A hydraulic rotator carries a paving clamp by its shaft. The clamp's bridge offers three places for that shaft, to set the balance; this part is one such place.
- Shaft: 40 mm diameter, upright. A shoulder of 49 mm diameter sits 27 mm above the cross bolt's axis, and the shaft ends 27 mm below it.
- Cross bolt: plain shank of 17 mm, horizontal, through shaft, socket and both sides of the bridge without play.
- Bridge sides: 6 mm steel plates, 50 mm apart inside, joined to the socket for good.
- The places are 56 mm apart along the bridge.
- Load: 7 kN hanging, and 700 N m of turning torque, often reversed.
- 900 a year.

Reversed torque would soon work a loose joint open, so the fit of the bolt decides how this piece is made. It is a block of S355, sawn from 50 mm bright flat bar, which fits between the bridge sides without machining those faces.

It is bored 40.2 mm for the shaft. The 17 mm cross hole is reamed only after welding, in line with both bridge sides, so weld distortion cannot shift it.

The block is 54 mm high and meets the shaft's shoulder and its lower end. At 54 mm long it leaves 2 mm to its neighbour at 56 mm pitch.

At the shaft's surface the torque makes 700 N m / 40 mm = 17.5 kN on each side of the bolt. The wall is 4.9 mm at its thinnest, and the bridge side adds 6 mm: 17,500 / (17 x 10.9) = 94 MPa of bearing pressure.

CAD program (build123d, mm):

```python
"""Shaft socket."""

from build123d import *

BRIDGE_W = 50
SHAFT_BOLT_HOLE = 17
SHAFT_SOCKET = 54
ROTATOR_SHAFT_D = 40


def drilled(d, start, way, depth):
    return Solid.make_cylinder(d / 2, depth, Plane(start, z_dir=way))


with BuildPart() as part:
    Box(SHAFT_SOCKET, BRIDGE_W, SHAFT_SOCKET)
    Cylinder(ROTATOR_SHAFT_D / 2 + 0.1, SHAFT_SOCKET, mode=Mode.SUBTRACT)
    add(drilled(SHAFT_BOLT_HOLE, (0, -BRIDGE_W / 2, 0), (0, 1, 0), BRIDGE_W), mode=Mode.SUBTRACT)

result = part.part
```
